The moving head of a fraction collector carries a small valve, a drop counter and a lamp over the tubes.

Datum: nozzle axis; x right, y rearwards, z from the bench.

- Hangs from a slider at x -23, y 7: 28 mm long, underside at z 195, M3 threads at y 2 and 12. With its belt clamp it spans x -27.4 to -12.5.
- Arm's underside at z 202; tube tops at z 151. The arm is a channel, open below from x -34 to -12. Its belt's two strands run inside at z 203.7 to 209.7, and leave x -28.4 to -17.6 free between them.
- At the shortest reach the head enters a notch in the turret, x -38 to 12, and the column's round front, up to z 195, stands at y 26.
- Valve: 13 mm square about the axis, z 196 to 222, with a 12 mm solenoid to the rear at z 209 and screws at z 199.5 and 218.5.
- Drop counter: on a face at x -10, screws at y 8, z 171.5 and 177.5.
- Lamp: 3 mm, facing forwards.
- Cable chain: lies on a face at z 220.8, screws at (1, 19.5) and (1, 26).
- A home sensor looks down from z 211 at x -23, and needs a flag near y 31.
- Bears 0.2 kg; keep it light.
- 100 a year.

Five things attach here from several sides, and every gram has to be accelerated. Sintered nylon makes it in one piece of about 20 g without a mould, and it is painted afterwards.

The main box is 26 mm wide, from z 168 to 201. That keeps it 1 mm under the arm and 17 mm over the tubes. It is hollow and open at the rear for threading the lamp's lead, with 2.5 mm at the left, front and floor, and 8 mm at the right for the counter's screws. The lead leaves through a 3.3 mm hole in the right wall at y 19, as the box stops only 2 mm short of the column. A 6 mm deep pocket in its top fits round slider and clamp, and two holes in the floor let a key reach the M3 screws.

A bracket reaches from the box to the nozzle's axis, behind the valve. It is 8.5 mm thick, with a 12.4 mm hole for the solenoid and pilot holes for tapping screws, which hold well in nylon. A lug behind it takes the chain's end.

The flag is a small hook on the box's top, reaching back to y 31. It passes 2.5 mm under the sensor.

The model, in build123d:

```python
"""Carriage housing."""

from build123d import *

UP = (0, 0, 1)
DOWN = (0, 0, -1)
FRONT = (0, -1, 0)
REAR = (0, 1, 0)
RIGHT = (1, 0, 0)
BOTH = (-1, 1)
CUT = Mode.SUBTRACT
CLEAR = {2.5: 2.9, 3: 3.4, 4: 4.5, 5: 5.5}
PILOT = 2.2  # for 2.9 tapping screws in nylon
ARM_X = -23
ARM_W = 26
BLOCK_BEHIND = 7
SLIDER_LOW = 195
SLIDER_HALF = 14
HOUSING_Z, HOUSING_Y, HOUSING_ROOF, HOUSING_SCREW_Y = (168, 201), (-9, 25), 191, 5
DIVERTER_Z, DIVERTER_HALF, DIVERTER_SCREW_Z = (196, 222), 6.5, (199.5, 218.5)
COUNTER_SCREWS = [(8, 171.5), (8, 177.5)]
LED_AT = (-14.5, 174)
FLAG_TOP, FLAG_Y = 208.5, 31  # the flag comes under the home sensor 4 mm before the shortest reach
CHAIN_X = 1
CHAIN_Z = (207, 222)
CHAIN_WALL = 1.2
CHAIN_END = 30
CHAIN_HOLES = (4, 10.5)
LUG_SCREWS, LUG_Z = [(CHAIN_X, CHAIN_END - y) for y in CHAIN_HOLES], (215.5, CHAIN_Z[1] - CHAIN_WALL)


def block(x, y, z, r=0, along=Axis.Z, mode=Mode.ADD):
    """A box between two limits on each axis, with the edges along one axis rounded."""
    (x0, x1), (y0, y1), (z0, z1) = sorted(x), sorted(y), sorted(z)
    box = Solid.make_box(x1 - x0, y1 - y0, z1 - z0, Plane((x0, y0, z0)))
    add(box.fillet(r, box.edges().filter_by(along)) if r else box, mode=mode)


def span(half, middle=0):
    return middle - half, middle + half


def facing(points, way):
    return [Plane(point, z_dir=way).location for point in points]


def on_top(points, z):
    return [(x, y, z) for x, y in points]


def on_side(points, x):
    return [(x, y, z) for y, z in points]


def drill(points, way, d, depth, lead_in=0):
    """Holes into the face that looks this way."""
    with Locations(*facing(points, way)):
        Cylinder(d / 2, depth, align=(Align.CENTER, Align.CENTER, Align.MAX), mode=CUT)
        if lead_in:
            Cone(d / 2, d / 2 + lead_in, lead_in, align=(Align.CENTER, Align.CENTER, Align.MAX), mode=CUT)


(low, top), x, wall = HOUSING_Z, span(ARM_W / 2, ARM_X), 2.5
screws = [(ARM_X, BLOCK_BEHIND + s * HOUSING_SCREW_Y) for s in BOTH]
with BuildPart() as housing:
    block(x, HOUSING_Y, HOUSING_Z, 1.5)
    block((x[1] - 2, 10), (DIVERTER_HALF, 15), (186, top))
    block((x[1] + 1, 10), (DIVERTER_HALF, 15), (190, DIVERTER_Z[1] + 2), 2, Axis.Y)  # carries the diverter valve
    block((x[0] + wall, x[1] - 8), (HOUSING_Y[0] + wall, HOUSING_Y[1]), (low + wall, HOUSING_ROOF), mode=CUT)
    block((ARM_X - 4.8, ARM_X + 11), span(SLIDER_HALF + 0.4, BLOCK_BEHIND), (SLIDER_LOW, top), mode=CUT)
    block(span(4, ARM_X), (HOUSING_Y[1] - 3, HOUSING_Y[1]), (top, FLAG_TOP))
    block(span(4, ARM_X), (HOUSING_Y[1] - 3, FLAG_Y), (FLAG_TOP - 3, FLAG_TOP))
    block(span(5, CHAIN_X), (15, CHAIN_END - 0.5), LUG_Z)  # takes the cable chain
    drill(on_top(LUG_SCREWS, LUG_Z[1]), UP, PILOT, LUG_Z[1] - LUG_Z[0])
    drill(on_top(screws, low), DOWN, 6.5, wall)
    drill(on_top(screws, SLIDER_LOW), UP, CLEAR[3], SLIDER_LOW - HOUSING_ROOF)
    drill([(0, 15, sum(DIVERTER_Z) / 2)], REAR, 12.4, 10)
    drill([(0, 15, z) for z in DIVERTER_SCREW_Z], REAR, PILOT, 10)
    drill(on_side(COUNTER_SCREWS, x[1]), RIGHT, PILOT, 8)
    drill([(LED_AT[0], HOUSING_Y[0], LED_AT[1])], FRONT, 3.3, 6)
    block((x[1] - 9, LED_AT[0] + 1.6), (HOUSING_Y[0] + 4, 3), span(2, LED_AT[1]), mode=CUT)  # way for its lead
    drill([(x[1], 19, LED_AT[1])], RIGHT, 3.3, 9)

result = housing.part
```
